This lid closes a wall-mounted 63 A isolator and carries its handle. Heights count from the rim plane, positions from its centre. The base's rim measures 115 × 175 mm with 6 mm corners; its tongue, 1.2 mm wide and 1.7 mm high, runs 2 mm inside the edge and passes inside two M8 inserts, 76 mm above and below centre. A rubber ring, 1.5 mm wide and 3 mm high, needs 10 to 30% squeeze on that tongue. The captive lid screws have 11 mm heads and 35.5 mm shanks, of which 7.5 mm enter the inserts. On the front, at 55 mm, sits a 66 mm square lock plate with a 21 mm central bush and four 2.9 mm screws on a 36 mm square; it passes on 6 N·m. Its screws bite in the blind posts of a bracket inside the front, where an O-ring on each post seals the hole; a 28 mm gasket under the plate seals the bush. The switch behind reaches 40 mm. Expect hosing, −25 to +70 °C and 50,000 a year.

It must seal, insulate and take knocks in frost, so I mould it in polycarbonate. The front wall is 3 mm. The 6 N·m puts about 59 N on each plate screw, 25.5 mm from the centre.

The rim is 4 mm thick to hold a groove 2 mm wide and 4 mm deep. Above the tongue that leaves 2.3 mm for the 3 mm ring, a squeeze of 23%. The groove passes inside the screws, so their wells can get wet.

The screw seats lie 28 mm above the rim, which gives the 7.5 mm of reach. From the flat front, the wells would be 27 mm deep; round scoops of 17.5 mm radius across both ends cut that to about 15 mm. Hollows under the seats keep the walls even, and their rims bear on the inserts' flanges. The outside has 1.5° of draft and the inside 0.5°. The bush passes a 21.4 mm hole.

The model, in CadQuery:

```python
"""Lid."""

import math

import cadquery as cq

DRAFT = 0.5
PLAY = 0.2
THIN = 2
WIDTH, HEIGHT, CORNER_R, SHELL_DRAFT = 115, 175, 6, 1.5
LID_H = 55
FRONT_R = 10
WALL, LID_RIM = 3, 4
SCOOP_R, SCOOP_L, SCOOP_Z, SCOOP_BLEND = 17.5, 117, 56, 1.5
SCREW_Y = 76
WELL_D = 11.8
WELL_Z = 28
LID_THREAD = 8
DETOUR_R = 5.5
HOLLOW_R = 5
SEAL_LINE = 2
GROOVE_W = 2
GROOVE_H = 4
PLATE_SCREWS = 36
BUSH_D = 21
CLEAR_D = 3.3
SCREWS = [(0, SCREW_Y), (0, -SCREW_Y)]


def level(z):
    return cq.Workplane("XY", origin=(0, 0, z))


def drafted(outline, inset, amount, angle=DRAFT):
    """A solid on an outline, with draft: it narrows away from the sketch."""
    end = outline(inset + amount * math.tan(math.radians(angle)))
    return (
        cq.Workplane("XY")
        .placeSketch(outline(inset), end.moved(cq.Location(cq.Vector(0, 0, amount))))
        .loft(ruled=True)
    )


def both_ends(part):
    """A part and its twin, half a turn about z."""
    return part.union(part.rotate((0, 0, 0), (0, 0, 1), 180))


def sealed_room(inset):
    """The rim's outline, set in; it passes inside the lid screws."""
    return (
        cq.Sketch()
        .rect(WIDTH - 2 * inset, HEIGHT - 2 * inset)
        .push([(0, HEIGHT / 2), (0, -HEIGHT / 2)])
        .slot(HEIGHT - 2 * SCREW_Y, 2 * (DETOUR_R + inset), 90, mode="s")
        .reset()
        .vertices(">Y or <Y")
        .fillet(CORNER_R - inset)
        .reset()
    )


def scoop(grow=0):
    """A round-ended hollow along x."""
    r, x = SCOOP_R + grow, SCOOP_L / 2 - SCOOP_R
    d = r * math.sqrt(0.5)
    return (
        cq.Workplane("XY")
        .moveTo(-x - r, 0)
        .threePointArc((-x - d, d), (-x, r))
        .lineTo(x, r)
        .threePointArc((x + d, d), (x + r, 0))
        .close()
        .revolve(360, (0, 0, 0), (1, 0, 0))
        .translate((0, HEIGHT / 2, SCOOP_Z))
    )


def on_scoop_rim(edge):
    """True for the edges where a scoop meets the outside of the shell."""
    x, y, z = edge.positionAt(0.5).toTuple()
    past = abs(x) - (SCOOP_L / 2 - SCOOP_R)  # beyond the straight part
    r = math.hypot(max(past, 0), abs(y) - HEIGHT / 2, z - SCOOP_Z)
    return abs(past) > 0.01 and abs(r - SCOOP_R) < 0.005


hollow = HEIGHT / 2 - WALL - SCREW_Y


def hollow_outline(inset):
    """A round-bottomed slot from a screw towards the end wall."""
    r, end = HOLLOW_R - inset, SCREW_Y + hollow - inset
    return (
        cq.Sketch()
        .segment((-r, end), (-r, SCREW_Y))
        .arc((0, SCREW_Y - r), (r, SCREW_Y))
        .segment((r, end))
        .close()
        .assemble()
    )


room = (
    drafted(sealed_room, LID_RIM, LID_H)
    .intersect(
        cq.Workplane("XZ")
        .rect(WIDTH - WALL - LID_RIM, 2 * (LID_H - WALL))
        .extrude(HEIGHT, both=True)
        .edges("|Y")
        .fillet(FRONT_R - THIN)
    )
    .cut(both_ends(scoop(WALL)))
)

groove = drafted(sealed_room, SEAL_LINE - GROOVE_W / 2, GROOVE_H).cut(
    drafted(sealed_room, SEAL_LINE + GROOVE_W / 2, GROOVE_H, -DRAFT)
)

wells = level(WELL_Z).pushPoints(SCREWS).circle(WELL_D / 2).extrude(LID_H, taper=-DRAFT)

# hollows under the screw seats; their rims bear on the inserts' flanges
seat_hollows = both_ends(drafted(hollow_outline, 0, WELL_Z - WALL))

# and beside the wells
side_w, side_l = (2 * HOLLOW_R - 1 - WALL) / 2, hollow - 0.5
side_x, side_h = (WALL + side_w) / 2, SCOOP_Z - SCOOP_R - WELL_Z
side_hollows = both_ends(
    level(WELL_Z - WALL)
    .pushPoints([(x, SCREW_Y + side_l / 2) for x in (-side_x, side_x)])
    .rect(side_w, side_l)
    .extrude(side_h, taper=DRAFT)
    .cut(
        level(WELL_Z - WALL)
        .center(0, SCREW_Y)
        .circle(WELL_D / 2 + 1.2)
        .extrude(side_h, taper=-DRAFT)
    )
)

screw_holes = (
    level(WELL_Z - WALL)
    .pushPoints(SCREWS)
    .circle((LID_THREAD + PLAY) / 2)
    .extrude(WALL)
)

plate_holes = (
    level(LID_H)
    .circle(BUSH_D / 2 + PLAY)
    .rarray(PLATE_SCREWS, PLATE_SCREWS, 2, 2)
    .circle(CLEAR_D / 2)
    .extrude(-WALL, taper=-DRAFT)
)

result = (
    cq.Workplane("XY")
    .rect(WIDTH, HEIGHT)
    .extrude(LID_H, taper=SHELL_DRAFT)
    .edges("|Y and >Z")
    .fillet(FRONT_R)
    .edges()
    .filter(lambda e: abs(e.Center().y) > SCREW_Y and e.Center().z > 1)
    .fillet(CORNER_R)
    .cut(both_ends(scoop()))
    .edges()
    .filter(on_scoop_rim)
    .fillet(SCOOP_BLEND)
    .cut(room)
    .cut(groove)
    .cut(wells)
    .cut(seat_hollows)
    .cut(side_hollows)
    .cut(screw_holes)
    .cut(plate_holes)
)
```
